Three cables pass through the middle of a robot's forearm drive, inside a shaft that spins at up to 4,000 rpm. They need a guard that turns only with the forearm, ±150°.

Distances run rearward from the forearm's root face.

- Forearm: a 27 mm bore, with a 0.6 mm × 45° lead-in, opens in that face and runs through a 12 mm wall into the hollow forearm.
- Spinning parts round the guard: 29 mm bore from 2 to 66, then 32 mm bore to 172, where the shaft ends. They must never touch it.
- Both mouths take a bought bush with a 24 mm press-fit shank and a lip 4 mm thick. The rear lip must not stand out past the shaft's end.
- Cable bundle 13 mm across, plugs up to 15 mm. Sideways pull at the rear mouth up to 20 N.
- No fasteners that could work loose inside the drive.
- 200 pieces a year.

The 24 mm bushes set the bore and the 29 mm passage sets the outside, so little is left to choose: 28 outside, a 2 mm wall, and 0.5 mm clear all round at the narrowest place.

With so small a gap, the tube has to run true to its seat. I turn it from 6061 aluminium, so the seat and the long outside share one axis.

It is held only at the front. A 12 mm length is reduced to 27.06 mm for a press fit in the forearm, and a collar behind it, 31 mm across and 1 mm thick, stops against the root face. A plain step to 28 mm wouldn't: the bore's lead-in is 28.2 mm wide at that face, so the step would sink 0.1 mm into it and bear only on its sharp edge. The collar has a flat 1.4 mm wide all round to bear on, and ends 1 mm short of the spinning parts. No screw is needed.

The free part is 168 mm long, so the rear bush's lip ends level with the shaft. A 20 N pull there bends the tube by 20 × 168³ / (3 × 69,000 × 13,900) = 0.03 mm, far less than the gap. The front edge has a lead-in for pressing.

CAD program (CadQuery, mm):

```python
"""Cable tube. z runs forward along the drive's axis, and the forearm's root face lies at z = 250 (J4_OUTPUT)."""

import cadquery as cq

PRESS = 0.06
J4_OUTPUT = 250
TUBE_D, TUBE_OUTER, TUBE_BORE, TUBE_FROM, TUBE_TO = 27, 28, 24, 82, 262
COLLAR_D, COLLAR_T = 31, 1  # wider than the lead-in of the forearm's bore; ends 1 short of the spinning parts


def spin(points):
    """Revolves an outline of (radius, height) about the z axis."""
    return cq.Workplane("XZ").polyline(points).close().revolve(360, (0, 0), (0, 1))


CABLE_TUBE_OUT = [(TUBE_D / 2 - 0.4, TUBE_TO), ((TUBE_D + PRESS) / 2, TUBE_TO - 1), ((TUBE_D + PRESS) / 2, J4_OUTPUT),
                  (COLLAR_D / 2, J4_OUTPUT), (COLLAR_D / 2, J4_OUTPUT - COLLAR_T), (TUBE_OUTER / 2, J4_OUTPUT - COLLAR_T), (TUBE_OUTER / 2, TUBE_FROM)]

result = spin(CABLE_TUBE_OUT + [(TUBE_BORE / 2, TUBE_FROM), (TUBE_BORE / 2, TUBE_TO)])
```
